Shape the rear cover of an outdoor robot: it carries the lamps and buttons. Take x rearward from mid-wheelbase, y from the centreline, z from the ground. It sits on a steel plate at x 360 with M4 threads at (y, z) = (±70, 204), (±52, 280) and (±112, 243). The 1.5 mm steel deck ends at x 390, its top at z 295, with sides falling at 32 degrees from y 103. A notch in the middle of its end, 114 wide, narrows to 94 at x 378; the cover fills it. Nothing may pass the rear tyres at x 420. A stop button needs a 16 mm hole at y 20, z 249, its body 28 deep. A power button needs 19 mm at y -20, z 249, 34 deep with its lead leaving behind. A red lamp strip, 68 × 7, goes at z 280, and an amber lamp, 16 × 14, at each upper corner. A 2.4 GHz antenna hides inside. 200 a year; tooling money is short.

The antenna rules out a metal cover, and sun and rain point to ASA. At 200 a year a simple mould pays if it needs no slides, so everything draws along x, with about 1 degree of draft on the walls: screw bosses, button holes, even the slanted lens seats, which are lengthened to let the tool out. Only the lead holes behind the corner lamps run at an angle, and they are drilled afterwards.

Walls are 2.5 mm, with two exceptions. The collar that slips under the deck is drafted inside and out, and thins to 1.2 mm at the plate. The core leaves through this collar, so the lamp bar's roof stays 4.3 mm thick and may show sink marks. The lamp bar stands behind the deck's edge while the lower part reaches forward to the plate, so the parting line steps back from x 360 to 390.6. The corners end at x 418, inside the tyres.

The main face is at x 395. A 34 mm deep power button there would end 1 mm from the plate. It sits on a 10 mm boss, which leaves 11 mm for its lead. Long M4 screws through four bosses clamp the cover, with a tab at each side.

CAD program (FreeCAD, mm):

```python
"""Tail."""

import math
import FreeCAD as App
import Part
from FreeCAD import Vector

BOTH = (-1, 1)
PX = Vector(1, 0, 0)
NX = Vector(-1, 0, 0)
PY = Vector(0, 1, 0)
PZ = Vector(0, 0, 1)
TUB_X = 354
TUB_Y = 100
TUB_TOP = 291.5
PLATE = 6
END_X = TUB_X + PLATE
TRIM_TAB = (112, 243)
TAIL_SCREWS = [(70, 204), (52, 280)]
DECK_Z, DECK_T, DECK_FLAT, SHOULDER = 295, 1.5, 103, 32
DECK_UNDER = DECK_Z - DECK_T
DECK_END = 390
NOTCH = [(DECK_END, 57), (378, 47)]
SHELL, DRAFT, TRIM_GAP = 2.5, 1, 0.4  # wall and draft of the mouldings, and their room under the deck
LENS_SUNK = 1.3
TAIL_FACE, BROW_X, BROW_Y, BROW_Z, EAR = 395, 402, 78, (255, 264), (418, 106)
TAIL_ROWS = [(157, (363, 66), (362, 76), 78), (184, (391, 68), (388, 74), 103), (196, (TAIL_FACE, 76), (393, 82), 103),
             *[(z, (TAIL_FACE, 76), (404, 102), 103) for z in (226, 270)]]  # z, face corner, outer corner, half width at the plate
TAIL_ROOM = [(161, (363.5, 66), (362, 75.5), 77.5), (185, (389, 67.5), (386.5, 72.5), 99.5), (196.5, (TAIL_FACE - SHELL, 75.5), (391, 80.5), 100),
             *[(z, (TAIL_FACE - SHELL, 76.5), (400.5, 99.5), 100.5) for z in (227, DECK_Z)]]
BROW_ROOT, EAR_Y, NECK_Y = DECK_END + 0.6, 120, 102.2
TAIL_STEP = [(END_X, BROW_Z[0] - 2), (BROW_ROOT, BROW_Z[0]), (BROW_ROOT, 330), (END_X, 330)]  # the parting line steps back to the brow
TAIL_RECESS = [(8, 197), (20, 188), (46, 188), (34, 197)]
TAIL_LENS, TAIL_Z = [(-46, -4.5), (46, -4.5), (36, 4.5), (-36, 4.5)], 280
REAR_AMBER, REAR_AMBER_AT = [(-9, -3), (9, -7), (9, 12), (-9, 3)], (12.5, 272)
BUTTON_Y, BUTTON_Z, POWER_BOSS = 20, 249, 10


def outline(points):
    """A flat face through corners."""
    return Part.Face(Part.makePolygon([*points, points[0]]))


def across(points, x):
    """Points given in y and z, on the plane at x."""
    return [Vector(x, y, z) for y, z in points]


def level(points, z):
    return [Vector(x, y, z) for x, y in points]


def paired(points):
    """Points and their mirror images in the first coordinate, in order round an outline."""
    return [*points, *[(-x, y) for x, y in points[::-1]]]


def paired_y(points):
    return [*points, *[(x, -y) for x, y in points[::-1]]]


def shrunk(points, inset):
    """The corners of an outline whose sides all move in by inset."""
    ends = [*points[1:], points[0]]
    area = sum(p[0] * q[1] - q[0] * p[1] for p, q in zip(points, ends))
    turn = 1 if area > 0 else -1
    normals = []
    for p, q in zip(points, ends):
        length = turn * math.hypot(q[0] - p[0], q[1] - p[1])
        normals.append(((p[1] - q[1]) / length, (q[0] - p[0]) / length))
    corners = []
    for (x, y), m, n in zip(points, [normals[-1], *normals[:-1]], normals):
        k = inset / (1 + m[0] * n[0] + m[1] * n[1])
        corners.append((x + k * (m[0] + n[0]), y + k * (m[1] + n[1])))
    return corners


def ruled(sections):
    """A solid through sections with equally many corners, with true planes wherever its sides are flat."""
    faces = [outline(sections[0]), outline(sections[-1])]
    for low, high in zip(sections, sections[1:]):
        for i in range(len(low)):
            a, b, c, d = low[i - 1], low[i], high[i], high[i - 1]
            normal = (c - a).cross(d - b)
            if abs(normal.dot(b - a)) < 1e-6 * normal.Length:
                faces.append(outline([a, b, c, d]))
            else:
                faces.append(Part.makeRuledSurface(Part.makeLine(a, b), Part.makeLine(d, c)))
    skin = Part.makeCompound(faces)
    skin.sewShape()
    solid = Part.Solid(skin.Shells[0])
    if solid.Volume < 0:
        solid.reverse()
    return solid


def shoulder_z(y, lift=0):
    """The height of the deck's sloping shoulder at y."""
    a = math.radians(SHOULDER)
    return DECK_UNDER - DECK_T + (2 * DECK_T + lift - (y - DECK_FLAT) * math.sin(a)) / math.cos(a)


def shoulder_y(z, lift=0):
    a = math.radians(SHOULDER)
    return DECK_FLAT + (2 * DECK_T + lift - (z - DECK_UNDER + DECK_T) * math.cos(a)) / math.sin(a)


def drafted(points, x, way=1, inset=0, length=70):
    """An outline in y and z, drawn out from x along the mould's pull."""
    taper = length * math.tan(math.radians(DRAFT))
    start = shrunk(points, inset)
    return ruled([across(start, x), across(shrunk(start, taper), x + way * length)])


def strip(half, z0, z1):
    return paired([(half, z0), (half, z1)])


def facet(tip, root, at, side):
    """The plane of a corner lamp, on the upright face from tip to root: its origin, the direction to the tip and its outward normal."""
    along = Vector(tip[0] - root[0], side * (tip[1] - root[1]), 0).normalize()
    normal = along.cross(PZ)
    return Vector(tip[0], side * tip[1], at[1]) - along * at[0], along, normal if normal.y * side > 0 else normal * -1


def upright_on(plane, points, sunk):
    origin, along, normal = plane
    return outline([origin - normal * sunk + along * x + PZ * y for x, y in points])


REAR_FACETS = [facet(EAR, (BROW_ROOT, EAR_Y), REAR_AMBER_AT, side) for side in BOTH]
REAR_WINDOW = [(-7.5, -2), (7.5, -5.4), (7.5, 9.8), (-7.5, 2.3)]
TAIL_LAMP = (Vector(BROW_X, 0, TAIL_Z), PY, PX)
TAIL_LED = (68, 7)


def lens_seat(plane, lens):
    """A rebate that draws along x, made so much longer that a square-edged lens still goes straight in."""
    normal = plane[2]
    slant, floor = LENS_SUNK * abs(normal.y / normal.x), []
    for p, q in zip(lens, [*lens[1:], lens[0]]):
        floor += [(x - slant * (q[1] < p[1]), y) for x, y in (p, q)]
    seat = upright_on(plane, shrunk(list(dict.fromkeys(floor)), -0.2), LENS_SUNK)
    return seat.extrude(PX * (3 * LENS_SUNK))


def lamp_window(plane, window):
    """The room that opens a lens's rebate to its lamp, drawn along x."""
    return upright_on(plane, window, LENS_SUNK).extrude(NX * ((SHELL - LENS_SUNK + 0.8) / abs(plane[2].x)))


def corner_tab(side):
    y, z = side * TRIM_TAB[0], TRIM_TAB[1]
    tab = Part.makeBox(SHELL, 18, 15, Vector(END_X, min(y - side * 12, y + side * 6), z - 6))
    corner = Vector(END_X + SHELL / 2, y + side * 6, z - 6)
    tab = tab.makeFillet(4, [e for e in tab.Edges if (e.CenterOfMass - corner).Length < 0.01])
    return tab.cut(Part.makeCylinder(4.5 / 2, SHELL, Vector(END_X, y, z), PX))


def tail_loft(rows):
    return ruled([level(paired_y([(END_X, half), corner, face]), z) for z, face, corner, half in rows])


def brow_form(inset):
    """The outside of the lamp bar with its two ears, or the room that lies inset behind it."""
    ahead = (2 * BROW_ROOT - EAR[0], 2 * EAR_Y - EAR[1])
    crease = shoulder_y(DECK_Z, DECK_T)
    plan = shrunk(paired_y([ahead, EAR, (BROW_X, BROW_Y)]), inset)
    form = outline(level(plan, BUTTON_Z)).extrude(PZ * 50)
    front = paired([(BROW_Y, BROW_Z[1]), (TUB_Y, BROW_Z[0]), (130, BROW_Z[0]), (130, shoulder_z(130, DECK_T)), (crease, DECK_Z)])
    return form.common(drafted(front, BROW_ROOT, 1, inset))


def tail_skin():
    skin = tail_loft(TAIL_ROWS)
    skin = skin.cut(outline([Vector(x, -EAR_Y, z) for x, z in TAIL_STEP]).extrude(PY * (2 * EAR_Y)))
    skin = skin.fuse(drafted(strip(NECK_Y, BUTTON_Z, DECK_UNDER - TRIM_GAP), BROW_ROOT, -1, length=BROW_ROOT - END_X))
    skin = skin.fuse(brow_form(0))
    for side in BOTH:
        skin = skin.fuse(corner_tab(side))
    skin = skin.fuse(ruled([across(strip(y - 0.2, TUB_TOP, z), x + 0.6) for (x, y), z in zip(NOTCH, (DECK_Z, DECK_Z - 0.2))]))
    skin = skin.cut(outline(across(TAIL_RECESS, TAIL_FACE)).extrude(NX * 3))
    skin = skin.fuse(Part.makeCone(14, 13, POWER_BOSS, Vector(TAIL_FACE, -BUTTON_Y, BUTTON_Z), PX))
    skin = skin.removeSplitter()
    for y, z in paired(TAIL_SCREWS[1:]):
        skin = skin.cut(Part.makeCone(4.1, 4.3, 10, Vector(TAIL_FACE, y, z), PX))
    skin = skin.cut(lens_seat(TAIL_LAMP, TAIL_LENS))
    for plane in REAR_FACETS:
        skin = skin.cut(lens_seat(plane, REAR_AMBER))
    return skin


def tail_moulding():
    bosses = paired(TAIL_SCREWS)
    depth = TAIL_FACE - END_X

    # behind the lamp bar and in each ear
    bays = drafted(strip(NECK_Y - SHELL - 0.2, BUTTON_Z, DECK_UNDER - SHELL - 0.3), BROW_ROOT)
    for side in BOTH:
        bays = bays.fuse(drafted([(side * (NECK_Y + 20) + y, z) for y, z in strip(20, BUTTON_Z, DECK_Z)], BROW_ROOT))
    bays = bays.common(brow_form(SHELL))

    room = tail_loft(TAIL_ROOM)
    room = room.common(drafted(strip(EAR_Y, 0, DECK_UNDER - 2.1), END_X))
    room = room.fuse(bays).removeSplitter()
    room = room.cut(drafted(TAIL_RECESS, TAIL_FACE, -1, -SHELL, 3 + SHELL))
    for y, z in bosses:
        room = room.cut(Part.makeCone(6.4, 6.2, 12, Vector(TAIL_FACE + 10, y, z), NX))
        room = room.cut(Part.makeCone(4.5, 4.1, depth - 2, Vector(TAIL_FACE - 2, y, z), NX))
    for y, z in bosses:
        room = room.fuse(Part.makeCone(2.25, 2.6, depth, Vector(TAIL_FACE, y, z), NX))
    # panel holes for 19 and 16 mm buttons
    room = room.fuse(Part.makeCone(9.65, 9.9, POWER_BOSS + 2 * SHELL, Vector(TAIL_FACE + POWER_BOSS, -BUTTON_Y, BUTTON_Z), NX))
    room = room.fuse(Part.makeCylinder(16.3 / 2, 2 * SHELL, Vector(TAIL_FACE, BUTTON_Y, BUTTON_Z), NX))
    width, height = TAIL_LED[0] - 2, TAIL_LED[1] - 2
    room = room.fuse(Part.makeBox(2 * SHELL, width, height, Vector(BROW_X - 2 * SHELL, -width / 2, TAIL_Z - height / 2)))
    for plane in REAR_FACETS:
        room = room.fuse(lamp_window(plane, REAR_WINDOW))
    return tail_skin().cut(room.removeSplitter())


piece = tail_moulding()
for origin, along, normal in REAR_FACETS:  # through the rib behind each window, for the leads
    piece = piece.cut(Part.makeCylinder(5 / 2, 17, origin, normal * -1))

result = piece.removeSplitter()
Part.show(result)
```
